This is the turning end plate of a drone's outrunner motor. It joins magnet ring, shaft and propeller.

Datum: the propeller's seat on top, and the shaft's axis; depths are downward, in mm.
- Propeller: 60 mm hub, four M4 screws on a 12 × 44 rectangle, reaching 6.5 deep. Two ears of the hub, 30 wide, lie on this part too and reach 47 from the axis, along the rectangle's short side.
- Shaft: 12 mm with a 0.03 press fit; its 18 × 2 head must lie flush.
- Upper bearing: the inner ring, 17 outside, bears against this part at depth 11. The fixed lip round it has a 24 bore.
- Magnet ring: 102 outside, bore 99, top edge at depth 2, pressed on. It runs 0.4 from the stator.
- Windings: 66 to 89 across, top at depth 6.5. The stator's core, inside them, reaches depth 9.
- Lift 220 N, torque 8.8 N m, up to 4,200 rpm.
- Cooling air must pass through. Outdoors, wet.
- 2,000 a year.

The 0.4 mm air gap rules this part: the magnet seat must run true to the shaft bore. I turn both in one chucking from 6061-T6 bar. A casting would need the same cuts anyway.

The disc is 5 mm thick, which clears the windings by 1.5 mm. In the middle, inside the windings, it thickens to 8 mm over a 56 mm circle. That gives the M4 threads their depth and still clears the stator's core by 1 mm. A 16.5 mm nose goes on down to the bearing's inner ring and passes the 24 mm lip freely.

The magnet ring presses onto a 99.04 mm spigot and stops under a 2 mm flange. The shaft's head sinks into a recess, so the lift pulls on a shoulder as well as on the press fit.

Six curved vents, 14 mm wide, lie over the windings. The propeller's ears cover two of them almost wholly, so the air passes through the other four, about 1,560 mm² in all. About 8 mm of metal stays between them. At 37 mm radius the peak torque is only 40 N on each spoke.

CAD program (CadQuery, mm):

```python
"""Motor bell. The magnet ring is pressed onto its spigot, whose knurl is left off. The origin is the middle of the propeller's seat."""

import math

import cadquery as cq

MOTOR_D, MOTOR_H = 102, 40
YOKE_BORE = 99
SHAFT_D = 12
BEARING_W = 8
BEARING_Z = (4, 21)
BELL_FLANGE, BELL_T, BELL_HUB_D, BELL_HUB_T, BELL_NOSE_D = 2, 5, 56, 8, 16.5
BELL_VENTS, BELL_VENT_R, BELL_VENT_W, BELL_VENT_ARC = 6, 37, 14, 26
SHAFT_HEAD_D = 18
SHAFT_HEAD_H = 2
PROP_SCREWS = (12, 44)  # along and across the blades: the screws stand clear of the blades' roots and of the plate that holds them down, so a balanced propeller goes on and off whole


def turned(profile):
    return cq.Workplane("XZ").polyline(profile).close().revolve(360, (0, 0, 0), (0, 1, 0))


BELL_DEEP = MOTOR_H - BEARING_Z[1] - BEARING_W
BELL_OUTSIDE = [(BELL_NOSE_D / 2, -BELL_DEEP), (BELL_NOSE_D / 2, -BELL_HUB_T), (BELL_HUB_D / 2, -BELL_HUB_T), (BELL_HUB_D / 2, -BELL_T), (YOKE_BORE / 2 - 0.5, -BELL_T), (YOKE_BORE / 2 + 0.02, 0.5 - BELL_T),
                (YOKE_BORE / 2 + 0.02, -BELL_FLANGE), (MOTOR_D / 2, -BELL_FLANGE), (MOTOR_D / 2, 0)]
BELL_INSIDE = [(SHAFT_HEAD_D / 2 + 0.1, 0), (SHAFT_HEAD_D / 2 + 0.1, -SHAFT_HEAD_H), (SHAFT_D / 2 + 0.5, -SHAFT_HEAD_H), (SHAFT_D / 2, -SHAFT_HEAD_H - 0.5), (SHAFT_D / 2, -BELL_DEEP)]


def bell_vent():
    a = math.radians(BELL_VENT_ARC / 2)
    c, s = math.cos(a), math.sin(a)
    r = BELL_VENT_W / 2
    inner, outer = BELL_VENT_R - r, BELL_VENT_R + r
    tip_x, tip_y = BELL_VENT_R * c - r * s, BELL_VENT_R * s + r * c
    return (
        cq.Workplane("XY")
        .moveTo(outer * c, -outer * s)
        .threePointArc((outer, 0), (outer * c, outer * s))
        .threePointArc((tip_x, tip_y), (inner * c, inner * s))
        .threePointArc((inner, 0), (inner * c, -inner * s))
        .threePointArc((tip_x, -tip_y), (outer * c, -outer * s))
        .close()
        .extrude(-BELL_T)
    )


vent = bell_vent()
bell = turned(BELL_OUTSIDE + BELL_INSIDE)
for k in range(BELL_VENTS):
    bell = bell.cut(vent.rotate((0, 0, 0), (0, 0, 1), 360 * k / BELL_VENTS))
bell = bell.cut(cq.Workplane("XY").rarray(*PROP_SCREWS, 2, 2).circle(4 / 2).extrude(-BELL_HUB_T))

result = bell
```
